A mini quadcopter's folding front arm is split lengthwise; this is its upper shell, which also holds the motor. Datum: hinge axis, x along the arm, z from the floor, mm.

- Hinge post: 4.9 across. The root has z = 7.75 to 11.5, with another arm's root above.
- A spring's nose, 5.1 from the hinge axis, 123° round from the open arm and 82° from the folded one, must hold it at both ends and yield 0.7 between, at about 5.6 N.
- Motor: can 7 x 20, upright at x = 40.5, top at z = 23.1, with a 2.5 mm nose and a shaft above. The propeller turns from z = 24.8 up.
- Lower shell: 8 wide, joint at z = 7.75 to x = 8, rising to 11.5 at x = 35. It offers a 1.4 x 5 mm screw from below at x = 29, its point at z = 13.17, in a 3.1 mm socket with its floor at z = 9.07, and an eye 3.1 wide at the tip, its inner face 5.3 from the motor's axis and its upper edge at z = 12.45.
- Two 0.6 mm leads run inside.
- The same piece must fit left and right; 200,000 a year.

Since one piece must fit both sides, everything handed is doubled: the root has spring lobes on both sides, and the beam has lead clips along both walls.

I mould it in PA6, which slides on the post and survives knocks. The eye is 5.1 mm, 0.2 over the post. The lobes rise to 5.8 mm from the axis, which pushes the spring back by the 0.7 mm it allows.

The motor's sleeve has a bore that narrows from 9 to 7.8 mm, with four narrow ribs at 6.8 mm. They grip the can with 0.1 mm a side and forgive its tolerance better than a full bore would. Four 3 mm windows run out through the top, so the mould pulls straight without slides.

At the tip a barb stands on a tongue between two slits, and gives inward as the lower shell's eye passes over it. A boss at x = 29 takes the screw, and a rib ties it to both walls. Walls are 0.7 mm.

The model, in CadQuery:

```python
"""Front arm top."""

from math import radians, tan
import cadquery as cq

SIDES = (1, -1)
DRAFT = 0.6  # of ribs, bosses and bores
LEAD_IN = 0.3
WALL, RIB = 0.9, 1.1
BELLY = 2.1
SEAM = 11.5
FLOOR = BELLY + WALL
ARM_ANGLE = 57
FOLD = 41  # until the arm lies against the flank
POST_D = 5
EYE_PLAY = 0.2
CAM_AT, CAM_R, CAM_CREST, CAM_OVER, CAM_LEAD = 4.9, 1.3, 5.8, 4, (0.6, 0.8)  # a second lobe lies so many degrees past the open stop
ARM_L, ARM_W, ARM_H = 40.5, 8, 7.5
TOP_WALL = 0.7
TOP_BEVEL = (1.6, 1.8)
KNEE, WRIST = 8, 35
FRONT = -1
ROOT_STEP = ARM_H / 2
ROOT_R, ROOT_PLATE = 4.9, 0.9
EYE_HUB_R, LANE_W, LANE_MOUTH, CHANNEL_START = 3.25, 1, 2.4, 2.4  # a closed hub keeps the motor leads off the post
CLIP_XS, CLIP_L, CLIP_T, CLIP_GAP = (11, 24.5), 1.5, 0.7, 1.2  # ribs that hold the pair of leads against the wall
ARM_SCREW_X = 29
ARM_SEAT = 2.5
BOSS_RIB_H = 1.6
SLEEVE_R, SLEEVE_TOP_R, POD_TOP, CAP_T, CAP_HOLE = 5.2, 4.55, 24.3, 1.2, 3
SLEEVE_BORE, GRIP_FOOT, GRIP_D, GRIP_W = 7.8, 15.8, 6.8, 0.6  # the can is pressed between four ribs
POD_WINDOW_W, POD_WINDOW_Z, POD_WINDOW_AT = 3, 16, 3
BLEND_TOP = 16.8
BLEND_TOE = 6.8
BARB_W = 2.6
BARB_R = 5.65
BARB_TOP = 12.3
TONGUE_SLIT, TONGUE_TOP = 1, 14.9  # behind the lug, the barb stands on a tongue that gives inward
SHORT_SCREW = 5
PILOT_D = 1.1
BOSS_D = 3.1
TIP_ROOM = 0.55
MOTOR_TOP = POD_TOP - CAP_T


def lean(height, angle=DRAFT):
    return height * tan(radians(angle))


def cone(bottom_r, top_r, height, at=(0, 0, 0)):
    return cq.Workplane(obj=cq.Solid.makeCone(bottom_r, top_r, height, cq.Vector(*at)))


def pilot(depth):
    """The cored hole in which a screw cuts its thread, with a lead-in."""
    hole = cone(PILOT_D / 2 + lean(depth / 2), PILOT_D / 2 - lean(depth / 2), depth)
    return hole.union(cone(PILOT_D / 2 + 0.2, PILOT_D / 2 - 0.1, LEAD_IN))


def post_d(z):
    return POST_D - 2 * lean(z - FLOOR)


def arm_seam(x):
    """Height of the seam between an arm's top and its cover."""
    return SEAM + FRONT * ROOT_STEP * min(max((WRIST - x) / (WRIST - KNEE), 0), 1)


def beam_form(inset=0, start=0):
    """The upper half of the beam; with an inset, the channel inside it."""
    half, high = ARM_W / 2 - inset, ARM_H / 2 - inset
    across, down = (size - 0.6 * inset for size in TOP_BEVEL)
    right = [(half, 0), (half - lean(high - down, 1), high - down), (half - across, high)]
    outline = right + [(-y, z) for y, z in reversed(right)]
    sections = [
        cq.Wire.makePolygon([cq.Vector(x, y, arm_seam(x) + z) for y, z in outline], close=True)
        for x in (start, KNEE, WRIST, ARM_L)
    ]
    return cq.Workplane(obj=cq.Solid.makeLoft(sections, True))


def drum(radius, seam, height):
    """A round of the root. It has a lead-in for the detent leaf, which is pushed down past it."""
    (across, down), rim = CAM_LEAD, radius - lean(height)
    points = [(0, 0), (radius, 0), (rim, height - down), (rim - across, height), (0, height)]
    return (
        cq.Workplane("XZ", origin=(0, 0, seam))
        .polyline(points).close()
        .revolve(360, (0, 0, 0), (0, 1, 0))
    )


def root_form():
    """Upper half of the drum at the root of the arm. It lies at the frames' seam and has lobes on both sides, and so serves both hands."""
    seam, lobe, height = arm_seam(0), 180 - ARM_ANGLE - FOLD / 2, ARM_H / 2
    root = cq.Workplane()
    cam = drum(CAM_R, seam, height).translate((CAM_AT, 0, 0))
    lobes = [
        cam.rotate((0, 0, 0), (0, 0, 1), hand * (lobe + past))
        for hand in SIDES for past in (0, FOLD + 2 * CAM_OVER)
    ]
    root = lobes[0]
    for other in lobes[1:]:
        root = root.union(other)
    return root.intersect(drum(CAM_CREST, seam, height)).union(drum(ROOT_R, seam, height))


def arm_room():
    """The channel of the beam, the lane in which the motor leads pass round the hub and out at the back, and the eye."""
    seam, free = arm_seam(0), ARM_H / 2 - ROOT_PLATE
    eye = round(post_d(seam) + EYE_PLAY, 1) / 2
    base = cq.Workplane(origin=(0, 0, seam))
    return (
        beam_form(TOP_WALL, CHANNEL_START)
        .union(base.circle(EYE_HUB_R + LANE_W).extrude(free))
        .union(cq.Workplane(origin=(-ROOT_R, 0, seam)).rect(ROOT_R, LANE_MOUTH).extrude(free))
        .cut(cq.Workplane(origin=(0, 0, seam)).circle(EYE_HUB_R).extrude(ARM_H / 2))
        .union(cq.Workplane(origin=(0, 0, seam)).circle(eye).extrude(ARM_H / 2))
        .union(cone(eye, eye + LEAD_IN, LEAD_IN, (0, 0, seam + ARM_H / 2 - LEAD_IN)))
    )


def pod_revolve(points):
    return (
        cq.Workplane("XZ", origin=(ARM_L, 0, 0))
        .polyline(points).close()
        .revolve(360, (0, 0, 0), (0, 1, 0))
    )


def sleeve_room():
    wide = SLEEVE_R - TOP_WALL
    return pod_revolve([(0, SEAM), (wide, SEAM), (SLEEVE_BORE / 2, MOTOR_TOP), (CAP_HOLE / 2, MOTOR_TOP), (CAP_HOLE / 2, POD_TOP), (0, POD_TOP)])


def grip_rib():
    """A rib inside each of the sleeve's four pillars, with a lead-in for the can."""
    back = SLEEVE_BORE / 2 + TOP_WALL / 2
    return (
        cq.Workplane("XZ", origin=(ARM_L, 0, 0))
        .polyline([(back + lean(MOTOR_TOP - GRIP_FOOT, 3), GRIP_FOOT - 1), (back, MOTOR_TOP), (GRIP_D / 2, MOTOR_TOP), (GRIP_D / 2, GRIP_FOOT + 1.2)])
        .close()
        .extrude(GRIP_W / 2, both=True)
    )


def pod_window():
    height = POD_TOP - POD_WINDOW_Z
    return (
        cq.Workplane(origin=(ARM_L + POD_WINDOW_AT + 1.5, 0, POD_WINDOW_Z))
        .rect(3, POD_WINDOW_W)
        .workplane(offset=height)
        .rect(3 + 2 * lean(height), POD_WINDOW_W + 2 * lean(height))
        .loft()
    )


def turn_about_pod(body, angle):
    return body.rotate((ARM_L, 0, 0), (ARM_L, 0, 1), angle)


def tongue_slits():
    return (
        cq.Workplane(origin=(0, 0, SEAM))
        .pushPoints([(ARM_L + SLEEVE_R - 0.9, side * (BARB_W + TONGUE_SLIT + 0.1) / 2) for side in SIDES])
        .rect(3, TONGUE_SLIT + 0.1)
        .extrude(TONGUE_TOP - SEAM, taper=DRAFT)
    )


def pod_blend():
    """The round in which the beam's back runs up into the sleeve."""
    back, half = SEAM + ARM_H / 2, ARM_W / 2 - TOP_BEVEL[0] - 0.1
    blend = (
        cq.Workplane("XZ", origin=(ARM_L, 0, 0))
        .moveTo(-SLEEVE_TOP_R - 0.3, BLEND_TOP)
        .radiusArc((-BLEND_TOE, back - 0.3), 2.5)
        .lineTo(-BLEND_TOE, back - 0.6)
        .lineTo(-SLEEVE_TOP_R, back - 0.6)
        .lineTo(-SLEEVE_TOP_R, BLEND_TOP)
        .close()
        .revolve(360, (0, 0, 0), (0, 1, 0))
    )
    foot, height = half + 0.5, BLEND_TOP - back + 0.8
    crown = foot - height / tan(radians(55))
    trapezoid = (
        cq.Workplane("YZ", origin=(ARM_L, 0, back - 0.7))
        .polyline([(-foot, 0), (foot, 0), (crown, height), (-crown, height)]).close()
        .extrude(-2 * BLEND_TOE)
    )
    return blend.intersect(trapezoid)


seam = arm_seam(ARM_SCREW_X)
boss_foot, roof = seam - ARM_SEAT + WALL, seam + ARM_H / 2 - TOP_WALL

# for the cover's lug, and round like it
barb = pod_revolve([(SLEEVE_R - 0.4, SEAM), (BARB_R, SEAM), (BARB_R, BARB_TOP), (SLEEVE_R - 0.4, BARB_TOP)]).intersect(
    cq.Workplane(origin=(ARM_L + BARB_R, 0, SEAM)).rect(3, BARB_W).extrude(BARB_TOP - SEAM)
)

top = cone(SLEEVE_R, SLEEVE_TOP_R, POD_TOP - SEAM, (ARM_L, 0, SEAM)).faces(">Z").edges().fillet(0.5)
top = top.union(pod_blend())
for angle in (45, 135, 225, 315):
    top = top.cut(turn_about_pod(pod_window(), angle))
top = (
    top.cut(tongue_slits())
    .union(barb)
    .union(beam_form(start=CHANNEL_START / 2))
    .union(root_form())
    .cut(arm_room())
    .cut(sleeve_room())
)
for angle in (0, 90, 180, 270):
    top = top.union(turn_about_pod(grip_rib(), angle))
for x in CLIP_XS:
    clips = (
        cq.Workplane(origin=(0, 0, arm_seam(x) + 0.3))
        .pushPoints([(x, side * (ARM_W / 2 - TOP_WALL - CLIP_GAP - CLIP_T / 2)) for side in SIDES])
        .rect(CLIP_L, CLIP_T)
        .extrude(ARM_H / 2 - TOP_WALL)
    )
    top = top.union(clips)
rib = cq.Workplane(origin=(ARM_SCREW_X, 0, roof - BOSS_RIB_H)).rect(RIB, ARM_W).extrude(ARM_H / 2)
top = (
    top.union(rib.intersect(beam_form(TOP_WALL / 2)))
    .union(cone(BOSS_D / 2 - 0.1, BOSS_D / 2 - 0.05, roof + 0.4 - boss_foot, (ARM_SCREW_X, 0, boss_foot)))
    .cut(pilot(SHORT_SCREW - WALL + TIP_ROOM).translate((ARM_SCREW_X, 0, boss_foot)))
)

result = top
```
